- A flash lamp's drum-shaped reflector swings up past a fixed wall. Light escapes through the slot between them; this part narrows it.
- Slot: 5 mm, between the reflector's flat end plate and the wall. The part is fixed to the end plate.
- End plate, from the drum's axis (x to the rear, z up): an arc of radius 42.2 mm from 86° over the front to 270°, then straight lines through (32, −22), (58, 22), (58, 32) and (48.8, 38.9).
- Pivot: (52, 28), a 3 mm pin, along which the reflector is free to slide while it swings. Swing: 134°, by hand.
- The part must not rub on the wall or stand out beyond the end plate.
- Air up to 70 °C, with repeated bright flashes. 300 a year.

I want most of the slot filled, but with something harmless if it does touch the wall. A 4 mm sheet of dark silicone leaves 1 mm of running clearance. It is opaque, and 70 °C is well within what silicone stands.

The pad takes the end plate's outline, drawn 1 mm inside it. Rubber that is cut by laser and set by hand strays by some tenths of a millimetre, and at the plate's own outline it would stand out beyond the plate. The even margin shows by eye whether the pad sits right, so it needs no marking out when it is glued on. A round of 30 mm is cut away about the pivot. It takes off that whole corner, so no rubber lies near the pin.

The 1 mm of clearance is safe only with a sleeve on the pin: nothing else keeps the reflector from sliding along it, and a push of 1 mm to the side would make the pad rub on the wall. I ask the pin's designer for this sleeve, between wall and end plate: 4.8 mm long, with a bore of 3.2 mm and 6 mm outside. It lets the reflector slide only 0.2 mm toward the wall, which leaves the pad 0.8 mm of clearance, and the round leaves room for it.

The piece is flat and made in small numbers, so I have it cut by laser from sheet. A moulded pad would need a tool and do no more.

The part in OpenSCAD (millimetres):

```openscad
// Reflector pad.
//
// It is drawn where it sits in the printer: x to the rear, y to the left, z up. The drum's axis lies at x = -38, z = 222,
// the end plate's outer face at y = 35 and the wall's face at y = 30.

$fn = 96;
eps = 0.01;

function polar(radius, degrees, centre = [0, 0]) = centre + radius * [cos(degrees), sin(degrees)];

DRUM = [-38, 222];
DRUM_R = 43;
DRUM_T = 0.8;
DRUM_Y = [35, 143];
DRUM_PIVOT = [14, 250];
PAD_T = 4;
PAD_MARGIN = 1;  // so far the pad stays inside the end plate's outline, for errors of cutting and gluing
DRUM_START = 86;  // where the roll begins, from the drum's axis
DRUM_TAIL = polar(46, DRUM_START - 90, polar(DRUM_R, DRUM_START, DRUM));

// Extrudes an (x, z) profile to the left from y = start.
module extrude_left(start, thick) {
    translate([0, start + thick, 0])
        rotate([90, 0, 0])
            linear_extrude(thick)
                children();
}

// The end plate's outline: over the top, round the front to the bottom, and back past the pivot to the tail.
module drum_outline(inset) {
    polygon(concat(
        [for (a = [DRUM_START:2:270]) polar(DRUM_R - inset, a, DRUM)],
        [
            [-6, 200],
            DRUM_PIVOT + [6, -6],
            DRUM_PIVOT + [6, 4],
            polar(inset, DRUM_START + 180, DRUM_TAIL)
        ]
    ));
}

// The end plate's outline, drawn in by the margin, extruded to the left from y = start.
module drum_plate(start, thick, inset, margin = 0) {
    extrude_left(start, thick)
        offset(delta = -margin)
            drum_outline(inset);
}

difference() {
    drum_plate(DRUM_Y[0] - PAD_T, PAD_T, DRUM_T, PAD_MARGIN);
    extrude_left(DRUM_Y[0] - 5, 5 + eps)
        translate(DRUM_PIVOT)
            circle(d = 30);
}
```
